Six lamps on a sewer-curing machine swing out on parallel links, and this ring carries the links' twelve lower pivots along a 70 mm tube. It is bolted to a driven slider (z = 0 on the slider's face) that has three M4 threads, each 32 mm out along a line at 0, 120 or 240° and 42 mm sideways from it (sideways is always clockwise, seen from the slider); the pivots are M5 shoulder screws lying sideways, a pair per lamp, at 54 mm out and z = 17, and at 70 mm out and z = 7. Their shoulders seat 52 mm sideways of the lines at 0, 120 and 240°, and 25 mm sideways of those at 60, 180 and 300°; each bears under 100 N in hot, wet air, and 30 rings are needed a year.

All twelve pivots must stand true to each other, or the links bind, so I mill the whole star from one 6061 plate.

The pivots lie 7 and 17 mm from the slider. With 7 mm of metal beyond the farther one, the plate becomes 24 mm thick, and both threads have the same margin.

Six lugs rise to 78 mm from the axis, 8 mm beyond the outer pivots. Each is 12 mm thick, which takes the shoulder screw's full 9.5 mm of M5 thread; for loads under 100 N that is ample. Only one flank of each lug is a working face, square to its screws. Inside corners have 4.5 mm radii for an ordinary cutter.

The bore is 72 mm. That leaves 1 mm all round the tube, so the slider does the guiding and the star never rubs. Three 4.5 mm holes take the screws into the slider.

The model, in OpenSCAD:

```openscad
// Lamp star.
//
// Its face on the slider is z = 0 and the plate lies toward -z, so the pivots stand at z = -7 and -17.
// A "face" is a line at 0, 120 or 240 degrees, and a "corner" one at 60, 180 or 300.

$fn = 96;
eps = 0.01;

M5_PITCH = 0.8;
M4_CLEAR = 4.5;
THIRDS = [0, 120, 240];
CORNERS = [60, 180, 300];
LEG_T = 16;
SLIDER_T = 40;
FORK_W = 72;
FORK_OUT = LEG_T + FORK_W / 2;
STAR_T = 24;
STAR_BORE = 72;
STAR_FACE = 42;
STAR_TOP = 78;
STAR_LUG = 12;
STAR_CORNER = 4.5;
STAR_SCREW = [42, 32];
ARM_R = 54;
ARM_Y = 37;
ROD_OFFSET = [-10, 16];
FACE_LINK_T = FORK_OUT;
CORNER_LINK_T = 25;

// The point (t, r) of the face or corner that lies at this angle, clockwise from the top.
function turned(t, r, angle) =
    [t * cos(angle) + r * sin(angle), r * cos(angle) - t * sin(angle)];

// On a piece that lies along its own z: a place whose z points along t.
module sideways(angle, t, r, z) {
    rotate(-angle) translate([t, r, z]) rotate([0, 90, 0]) children();
}

module hole(d, depth) {
    translate([0, 0, -depth]) cylinder(d = d, h = depth + eps);
}

// A blind thread and the drill under it.
module tapped(d, depth, pitch) {
    hole(d, depth + eps);
    hole(d - pitch, depth + 2 * pitch);
}

function unit(v) = v / norm(v);

// The arc of radius r that rounds corner p between its neighbours a and b.
function arc(a, p, b, r) =
    let (
        u = unit(a - p),
        v = unit(b - p),
        angle = acos(u * v),
        centre = p + unit(u + v) * r / sin(angle / 2),
        start = p + u * r / tan(angle / 2) - centre,
        from = atan2(start[1], start[0]),
        sweep = sign(cross(p - a, b - p)) * (180 - angle),
        n = ceil(abs(sweep) * $fn / 360)
    )
    [for (i = [0 : n]) centre + r * [cos(from + sweep * i / n), sin(from + sweep * i / n)]];

// A face from corners [x, y, radius].
module outline(points) {
    n = len(points);
    xy = [for (p = points) [p[0], p[1]]];
    polygon([
        for (i = [0 : n - 1])
            for (q = arc(xy[(i + n - 1) % n], xy[i], xy[(i + 1) % n], points[i][2])) q
    ]);
}

module threefold(sector) {
    outline([for (a = THIRDS) for (p = sector) concat(turned(p[0], p[1], a), [p[2]])]);
}

// Where a flank of a face's lug meets a flank of the next corner's.
function meeting(face_t, corner_t) = [face_t, (face_t * cos(60) - corner_t) / sin(60)];

module star_outline() {
    r = STAR_CORNER;
    f = FACE_LINK_T;
    c = CORNER_LINK_T;
    threefold([
        [-8, STAR_FACE, r],
        [f - STAR_LUG, STAR_FACE, r],
        [f - STAR_LUG, STAR_TOP, 2],
        [f, STAR_TOP, 2],
        concat(meeting(f, c - STAR_LUG), [r]),
        concat(turned(c - STAR_LUG, STAR_TOP, 60), [2]),
        concat(turned(c, STAR_TOP, 60), [2]),
        concat(turned(c, 36, 60), [r])
    ]);
}

module star_pivots(angles, t) {
    for (a = angles, offs = [[0, 0], ROD_OFFSET])
        sideways(a, t, ARM_R + offs[1], SLIDER_T / 2 - ARM_Y - offs[0])
            children();
}

difference() {
    translate([0, 0, -STAR_T]) linear_extrude(STAR_T) star_outline();
    hole(STAR_BORE, STAR_T + eps, $fn = 192);
    for (a = THIRDS)
        translate(turned(STAR_SCREW[0], STAR_SCREW[1], a))
            hole(M4_CLEAR, STAR_T + eps);
    star_pivots(THIRDS, FACE_LINK_T) tapped(5, STAR_LUG, M5_PITCH);
    star_pivots(CORNERS, CORNER_LINK_T) tapped(5, STAR_LUG, M5_PITCH);
}
```
